Inner carrier of a photography turntable, used upright or hanging. Datum: box centre, z = 0 on the base plate; mm.
- Top face z = 68. Spindle housing at (9, -26): 57.7 spigot, six M6 on radius 41 from 0°. Reducer at (48, 80): 55 spigot, four M6 on radius 32.5 from 0°.
- Lid posts, M8: (-39, -99), (-59, 12), (77, -64), (77, 12).
- Cable clips, M4: (-58, -58), (-58, -28).
- Underneath: idler clamps M6 (-20.1, 82.2), (-30, 92.1); axle tip (8.2, 53.9), moving ±4 along 135°; jack block M4 (-51.6, 101.6), (-39.5, 113.7); board standoffs (18±40, -96±12).
- Sides: fan bracket M4 (-76, 17.5 and 53.5, 53); earth stud M4 (94, -80, 41).
- Bottom: stand bolts M8 (9±103, ±86); base screws M4 (9±103, ±68).
- Pulleys turn below the top face.
- Load: 1,275 N either way, plus 1,700 N sideways at the top.
- 60 a year.

Everything hangs on one top face, and the load must reach four bolts near the corners. One sheet bent into a top hat does this without welded joints between deck and legs. It is laser-cut and bent from 4 mm S235, which also takes M4 threads and weld nuts.

Four legs, each 43 mm wide, carry the side load. Taken as fixed at both ends, each bends to 1,700 x 68/2/4/115 mm³ = 126 MPa. In 3 mm sheet it would be 224 MPa, with almost nothing left below the 235 MPa yield.

The sides are open between the legs, 120 mm wide and 46 mm high, which gives access to the pulleys. A 22 mm skirt stays under the deck's edges and stiffens it. The feet turn outwards, so the stand bolts are clear of the pulleys. A short slot lets the idler's axle tip move with its adjustment. Inside bend radii are 4 mm, equal to the sheet. Six holes end less than 8 mm from a bend, which would pull them oval: the reducer's M6 hole at x = 80.5 (2.2 mm), the three post holes at x = -59 and 77 (4.5 mm) and the fan bracket's two M4 (5 mm). These are drilled after bending.

CAD program (CadQuery, mm):

```python
"""Frame. A top hat on four legs: takes the payload from the bearing housing straight to the feet and the mounting nuts."""

from math import cos, radians, sin
import cadquery as cq

CLEAR = {3: 3.4, 4: 4.5, 5: 5.5, 6: 6.6, 8: 9}
CLINCH = {4: (5.4, 0.9, 7.9, 2), 6: (8.7, 0.9, 11, 4)}  # shank, its length, body, its height
WELD_HOLE = 10.5


def polar(r, angle, about=(0, 0)):
    return about[0] + r * cos(radians(angle)), about[1] + r * sin(radians(angle))


def ring(r, count, start=0, about=(0, 0)):
    return [polar(r, start + 360 * k / count, about) for k in range(count)]


def corners(x, y, about=(0, 0)):
    return [(about[0] + a * x, about[1] + b * y) for a in (-1, 1) for b in (-1, 1)]


BODY_L = 300
PLATE_T = 3
FOOT_H = 1.5
SHELL_Z = FOOT_H + PLATE_T
AXIS = (9, -26)
FRAME_T, FRAME_R, FRAME_H, FRAME_HALF, FRAME_FOOT, FRAME_END = 4, 4, 68, 85, 113, 121
LEG_FROM, LEG_TO, SKIRT_H = 60, 103, 22
DECK_Z = SHELL_Z + FRAME_H
MOUNTS = corners(103, 86, (AXIS[0], 0))
FRAME_SCREWS = corners(103, 68, (AXIS[0], 0))
POSTS = [(-39, -99), *corners(68, 38, AXIS)[1:]]  # round the lid's centre of mass
EARTH = (AXIS[0] + FRAME_HALF, -80, DECK_Z - 27)  # on the outside of a leg, where a straight driver reaches it under the lid
CLIPS = [(-58, -58), (-58, -28)]
DECK_HOLE = 58
HOUSING_SCREW_R = 41
HOUSING_DECK_SCREWS = ring(HOUSING_SCREW_R, 6)
IDLER = (8.2, 53.9)
SLIDE_ANGLE = 135
SLIDE_SCREWS_AT = (40, 54)
SLIDE_PLAY = 4
SLIDE_TAIL = 67
SLIDE_SCREWS = [polar(r, SLIDE_ANGLE, IDLER) for r in SLIDE_SCREWS_AT]
JACK_BAR = 10
JACK_PITCH = 17
JACK_AT = SLIDE_TAIL + SLIDE_PLAY + JACK_BAR / 2
BLOCK_SCREWS = ring(JACK_PITCH / 2, 2, SLIDE_ANGLE + 90, polar(JACK_AT, SLIDE_ANGLE, IDLER))
PINION = (48, 80)
REDUCER_SPIGOT = 55
REDUCER_SCREW_R = 32.5
FAN_Y = 35.5
BRACKET_PITCH = 36
BRACKET_SCREWS = [(AXIS[0] - FRAME_HALF, FAN_Y + side * BRACKET_PITCH / 2, DECK_Z - 15) for side in (-1, 1)]
BOARD = (18, -96)
BOARD_HOLES = corners(40, 12)
STANDOFF_D = 4.2
DECK_CUT_HOLES = [([AXIS], DECK_HOLE), ([PINION], REDUCER_SPIGOT + 0.3), ([(AXIS[0] + x, AXIS[1] + y) for x, y in HOUSING_DECK_SCREWS], CLEAR[6])]
DECK_DRILLED = [(POSTS, CLEAR[8]), (ring(REDUCER_SCREW_R, 4, 0, PINION), CLEAR[6]), (SLIDE_SCREWS, CLINCH[6][0]),
                (corners(*BOARD_HOLES[-1], BOARD), STANDOFF_D)]
DECK_TAPPED = CLIPS + BLOCK_SCREWS

inner, under = FRAME_HALF - FRAME_T, FRAME_H - FRAME_T
half = [(FRAME_HALF, FRAME_H), (FRAME_HALF, FRAME_T), (FRAME_FOOT, FRAME_T), (FRAME_FOOT, 0), (inner, 0), (inner, under)]
hat = [(AXIS[0] + x, z) for x, z in half + [(-x, z) for x, z in half[::-1]]]
frame = cq.Workplane("XZ").polyline(hat).close().extrude(FRAME_END, both=True)
for bends, r in (((half[0], half[4]), FRAME_R + FRAME_T), ((half[1], half[5]), FRAME_R)):
    frame = (
        frame.edges("|Y")
        .filter(lambda e: (round(abs(e.Center().x - AXIS[0])), round(e.Center().z)) in bends)
        .fillet(r)
    )

window = (
    cq.Workplane("YZ")
    .rect(2 * LEG_FROM, 2 * (FRAME_H - SKIRT_H))
    .extrude(BODY_L / 2, both=True)
    .edges("|X")
    .fillet(10)
)
frame = frame.cut(window)
for side in (-1, 1):
    end = [(LEG_TO, 0), (FRAME_END, 0), (FRAME_END, FRAME_H - SKIRT_H), (LEG_TO, SKIRT_H)]
    frame = frame.cut(
        cq.Workplane("YZ").polyline([(side * y, z) for y, z in end]).close().extrude(BODY_L / 2, both=True)
    )

for places, d in DECK_CUT_HOLES + DECK_DRILLED + [(MOUNTS, WELD_HOLE), (DECK_TAPPED + FRAME_SCREWS, 4)]:
    frame = frame.cut(cq.Workplane("XY").pushPoints(places).circle(d / 2).extrude(FRAME_H))
# room for the tip of the idler's axle
frame = frame.cut(
    cq.Workplane("XY").center(*IDLER).slot2D(2 * SLIDE_PLAY + CLEAR[8], CLEAR[8], SLIDE_ANGLE).extrude(FRAME_H)
)

for x, y, z in (EARTH, *BRACKET_SCREWS):
    frame = frame.cut(
        cq.Workplane("YZ", origin=(x, y, z - SHELL_Z)).circle(4 / 2).extrude(FRAME_T, both=True)
    )

result = frame
```
